The back of our robot's elbow housing is open so that the harness can be laid in. Design what closes it. 1,500 a year, indoors, taken off for cable work.

Origin on the elbow axis (y), x forward, z up, in mm. The opening faces rearward, from y = -17 to 28.5 and from z = 4 upward. The housing ends over the top at x = -11, where it is about 80 wide and its top is at z = 66. Beside the opening its barrel has a radius of 49.3 round the axis, and below that is a flat rear face at x = -47.5.

M3 threads, all facing rearward: (-47.5, ±21, -3) and (-11, 24, 52). A harness about 12 thick makes a moving half turn just inside. The elbow swings between cheeks at y = ±42.5. The outside should continue the housing's shape.

This is a light, visible, removable hood with double curvature, so it is moulded in PC-ABS with a 2.5 mm wall.

It continues the housing's rounded form backward from the top seam and down over the flat rear face. At about 80 mm wide it stays clear of the cheeks, which are 85 mm apart. It bears on the top seam and the rear face. Round the barrel a gap of 0.5 mm takes up the tolerances of casting and moulding.

All three screws point the same way, which is also the way the mould opens. Screw wells, rim and inside therefore need no slides. The heads sit sunk in the wells on 2 mm of plastic.

At the bottom the skin would run out to a feather edge on the flat face. It is cut back to a blunt land, which fills properly and takes the gate underneath, out of sight.

CAD program (FreeCAD, mm):

```python
"""Elbow cap."""

import math
import FreeCAD as App
import Part
from FreeCAD import Vector

COVER_WALL = 2.5
SEAM_GAP = 0.5
DRAFT = math.tan(math.radians(1.5))
ELBOW_CAP_X = -47.5
HOOD_X, HOOD_R = -11, 49.3  # the cap's seam over the top, and round the barrel
CAP_LAND = dict(low=-22, high=44, half=30.8, full=2.4, top=12)  # outline of the blunt edge on its lower rim, which takes the gate underneath
ELBOW_ROWS = [(-58, 2, 18, 8, 2, 2), (-55, -12, 32, 21, 2.1, 2.1), (-48, -23, 45, 31, 2.4, 2.4), (-36, -33, 57, 37, 2.8, 2.6), (-17, -41, 65, 40, 3.2, 2.7), (10, -44, 70, 40.5, 3.5, 2.8),
              (42, -44, 71.5, 41, 3.5, 2.7), (70, -41, 71, 41, 3.1, 2.6), (96, -33, 70.5, 44, 2.8, 2.3), (121.5, -30, 70, 50, 2, 2)]
CAP_SCREWS, HOOD_SCREW, CAP_SEAT = [(21, -3), (-21, -3)], (24, 52), 2  # y, z; the plastic under the heads
SCREW_LENGTH = 30


def astern(x, y, z, out):
    """Looking backward, with the seams of round faces toward out."""
    return App.Placement(Vector(x, y, z), App.Rotation(out, Vector(), Vector(-1, 0, 0), "ZXY"))


def oval(x, low, high, half, full_low, full_high, middle, first=0):
    """A closed section across x, from low to high and widest at middle. Fullness 2 is an ellipse, 4 nearly square.
    first is the point at which the curve opens."""
    points = []
    for k in range(24):
        c, s = math.sin(k * math.pi / 12), -math.cos(k * math.pi / 12)
        reach, n = (high - middle, full_high) if c > 0 else (middle - low, full_low)
        r = (abs(c) ** n + abs(s) ** n) ** (-1 / n)
        points.append(Vector(x, -half * r * s, middle + reach * r * c))
    curve = Part.BSplineCurve()
    curve.interpolate(Points=points, PeriodicFlag=True, Parameters=[float(k) for k in range(25)])
    if first:
        curve.setOrigin(first + 1)
    return Part.Wire([curve.toShape()])


def one(shape):
    """The main solid that a cut leaves."""
    return max(shape.Solids, key=lambda s: s.Volume)


def elbow_form(wall=0):
    sections = []
    for k, (x, low, high, half, m, n) in enumerate(ELBOW_ROWS):
        a, b = ELBOW_ROWS[max(k - 1, 0)], ELBOW_ROWS[min(k + 1, len(ELBOW_ROWS) - 1)]
        slope = math.atan2(b[2] - a[2], b[0] - a[0])
        thin = wall * math.cos(slope)
        sections.append(oval(x + wall * max(math.sin(slope), 0), low + thin, high - thin, half - thin, m, n, (low + high) / 2))
    return Part.makeLoft(sections, True, False, False, 8)


def hood_space(gap=0):
    """All that lies behind the seam of the elbow's cap."""
    def on_barrel(x):
        return Vector(x, -65, math.sqrt((HOOD_R + gap) ** 2 - x ** 2))

    start, end = on_barrel(ELBOW_CAP_X), on_barrel(HOOD_X)
    arc = Part.Arc(start, on_barrel((ELBOW_CAP_X + HOOD_X) / 2), end).toShape()
    rest = Part.makePolygon([end, Vector(HOOD_X, -65, 100), Vector(-90, -65, 100), Vector(-90, -65, -60),
                             Vector(ELBOW_CAP_X, -65, -60), start])
    return Part.Face(Part.Wire([arc] + rest.Edges)).extrude(Vector(0, 130, 0))


def cone(at, r1, r2, start, end):
    """A cone between two heights above a place."""
    shape = Part.makeCone(r1, r2, end - start)
    shape.Placement = at * App.Placement(Vector(0, 0, start), App.Rotation())
    return shape


def cap_feather_edge():
    """What lies outside the land, where the cap's skin runs out flat onto its seat."""
    c = CAP_LAND
    rings = [oval(ELBOW_CAP_X + x, c["low"] - x * DRAFT, c["high"] + x * DRAFT, c["half"] + x * DRAFT,
                  c["full"], c["full"], (c["low"] + c["high"]) / 2, first=6) for x in (-3, 3)]
    block = Part.makeBox(4, 100, c["top"] + 50, Vector(ELBOW_CAP_X - 2, -50, -50))
    return one(block.cut(Part.makeLoft(rings, True)))


places = [astern(ELBOW_CAP_X, y, z, Vector(0, math.copysign(2, y), -1)) for y, z in CAP_SCREWS]
places.append(astern(HOOD_X, *HOOD_SCREW, Vector(0, 1, 1)))

space = hood_space(SEAM_GAP)
outer = one(one(elbow_form().common(space)).cut(cap_feather_edge()))

# the room inside, around the screw bosses
room = elbow_form(COVER_WALL)
for at in places:
    room = room.cut(cone(at, 4.75, 4.75 + SCREW_LENGTH * DRAFT, 0, SCREW_LENGTH))
room = one(one(room).common(space))

shell = outer.cut(room)

# sunk screws
for at in places:
    shell = shell.cut(cone(at, 1.7, 1.75, 0, CAP_SEAT))
    shell = shell.cut(cone(at, 3.1, 3.1 + SCREW_LENGTH * DRAFT, CAP_SEAT, SCREW_LENGTH))

result = shell
Part.show(result)
```
